- Carries the controls at the rear of a radio-controlled machine and shields them from knocks.
- It is welded behind a window of 276 × 106 mm in an upright 1.5 mm steel skirt.
- Three 22 mm switches to IEC 60947-5-1, in 22.3 mm holes: emergency stop, key and selector. Their bezels are 29 mm across and 9 mm high; the selector's knob stands 24 mm above the panel, and the key 34 mm. The contact blocks behind are 30 mm wide and 40 mm tall.
- The stop sits on a collar 52 mm across and 3 mm thick. Its button is 38 mm across, and its top stands 31 mm above the panel.
- A battery meter snaps into a 53 × 25 mm opening; its frame is 58 × 30 mm.
- The stop must stand out and be hit with a flat hand; the bezels and the meter must not stand out.
- Rain and branches. 200 a year.

The bezels and the meter should lie below the skirt's surface, so the panel is a shallow pan. I fold it from 1.5 mm DC01, which matches the skirt for welding.

Its face lies 15 mm behind the skirt's outside. The 9 mm bezels and the meter are then sheltered, while the stop button stands 16 mm proud. The selector's knob and the key still stand 9 and 19 mm proud, where a branch can catch them. The four rims are 13.5 mm high and end on the skirt's inner face, just outside the window, where they are welded. The pan is 276 × 106 mm inside, flush with the opening. Its corners stay open for the brake and are closed by weld.

The stop goes to one end, 104 mm from the middle, with key and selector at 58 mm steps. That leaves 28 mm between contact blocks for fingers and wires, and 17.5 mm between the stop's collar and the key's bezel. The meter's opening is 86 mm to the other side.

The model, in FreeCAD:

```python
"""Switch panel. The recess for the switches; its face is z = 0, and its rims reach out to the rear skirt."""

import FreeCAD as App
import Part
from FreeCAD import Vector

SKIN_T = 1.5
PANEL = (276, 106)
PANEL_DEPTH = 15
SWITCH_HOLE, SWITCH_X = 22.3, {"stop": 104, "key": 46, "mode": -12}  # IEC 60947-5-1
METER_HOLE = (53, 25)
METER_X = -86


def folded(span, rim, width, t, r):
    """A sheet bent up at both ends of x: span and rim are measured on its inner faces, r is the inside radius."""

    def block(wall, radius):
        box = Part.makeBox(span + 2 * wall, width, rim + wall, Vector(-span / 2 - wall, -width / 2, -wall))
        bends = [e for e in box.Edges if abs(e.CenterOfMass.y) < 1e-6 and e.CenterOfMass.z < rim / 2]
        return box.makeFillet(radius, bends)

    return block(t, r + t).cut(block(0, r))


rim = PANEL_DEPTH - SKIN_T
length, width = PANEL
ends = folded(length, rim, width - 2 * SKIN_T, SKIN_T, SKIN_T)
sides = folded(width, rim, length - 2 * SKIN_T, SKIN_T, SKIN_T).rotated(Vector(0, 0, 0), Vector(0, 0, 1), 90)
panel = ends.fuse(sides).removeSplitter()

cutters = [Part.makeCylinder(SWITCH_HOLE / 2, 10, Vector(x, 0, -5)) for x in SWITCH_X.values()]
cutters.append(Part.makeBox(*METER_HOLE, 10, Vector(METER_X - METER_HOLE[0] / 2, -METER_HOLE[1] / 2, -5)))
panel = panel.cut(cutters)

result = panel
Part.show(result)
```
